- **Job:** turn a two-part roller in a cable stripper, from a hand crank or a drill. Positions count along the axis from the roller's middle.
- **Bearings:** two flange units with 12 mm bores, on walls whose outer faces are at ±32.75. Their collars end at ±48.75 and are locked by set screws.
- **Walls:** the shaft also passes through 12.2 mm holes in them.
- **Roller halves:** 12 mm bores, each with an M6 set screw at ±19.5. They must be locked against turning and be free to shift by 2 mm for centring.
- **Crank:** 9 mm bore, 12 mm wide, centred at -82.5, held by an M5 screw that comes in across the axis.
- **Drill:** 10 mm chuck, with the crank off.
- **Loads:** 400 N on the roller; in a jam, 200 N at -120 on an 82 mm crank.
- **Number:** 4,000 a year.

The jam governs. It gives 200 × 0.082 = 16.4 N m of torque, and at the step to the thin end 200 × 0.067 = 13.4 N m of bending. On 9 mm that combines to 274 MPa, so the material is 42CrMo4 and not mild steel. Cutting is milder: 400 N in the middle of a 77 mm span gives 45 MPa on 12 mm.

The body is 11.98 mm in diameter, a slip fit in bearings and rollers, and reaches ±53, past both collars. From -53 the end is turned to 8.98 mm for 49 mm, which suits both crank and chuck.

Two flats, 1 mm deep and 11 mm long, take the roller's set screws. A 6 mm screw can sit anywhere along them, 2.5 mm either way.

The crank's M5 thread goes right across at -82.5. It removes more than half the width there and is the weakest place, to be proved by a jam test. The ends are turned, the flats milled, and the 12 mm length is ground centreless.

The model, in FreeCAD:

```python
"""Shaft. Along x, from the roller's middle."""

import FreeCAD as App
import Part
from FreeCAD import Vector

M5 = 5
CHAMFER = 0.5
ROLLER_SCREW_AT = 19.5
SHAFT_D, SHAFT_HALF, DRIVE_D, DRIVE_L = 12, 53, 9, 49
SLIP = 0.02
FLAT_DEPTH = 1
FLAT_L = 11
FLATS = (-ROLLER_SCREW_AT, ROLLER_SCREW_AT)
ARM_X = -82.5

shaft_r = (SHAFT_D - SLIP) / 2
drive_r = (DRIVE_D - SLIP) / 2
drive_end = -SHAFT_HALF - DRIVE_L

section = Part.makePolygon([
    Vector(drive_end, 0, 0),
    Vector(SHAFT_HALF, 0, 0),
    Vector(SHAFT_HALF, 0, shaft_r - CHAMFER),
    Vector(SHAFT_HALF - CHAMFER, 0, shaft_r),
    Vector(-SHAFT_HALF + CHAMFER, 0, shaft_r),
    Vector(-SHAFT_HALF, 0, shaft_r - CHAMFER),
    Vector(-SHAFT_HALF, 0, drive_r),
    Vector(drive_end + CHAMFER, 0, drive_r),
    Vector(drive_end, 0, drive_r - CHAMFER),
    Vector(drive_end, 0, 0),
])
shaft = Part.Face(section).revolve(Vector(0, 0, 0), Vector(1, 0, 0), 360)

for x in FLATS:
    corner = Vector(x - FLAT_L / 2, -SHAFT_D / 2, FLAT_DEPTH - SHAFT_D / 2 - SHAFT_D)
    shaft = shaft.cut(Part.makeBox(FLAT_L, SHAFT_D, SHAFT_D, corner))

hole = Part.makeCylinder(M5 / 2, SHAFT_D, Vector(ARM_X, -SHAFT_D / 2, 0), Vector(0, 1, 0))
shaft = shaft.cut(hole)

result = shaft
Part.show(result)
```
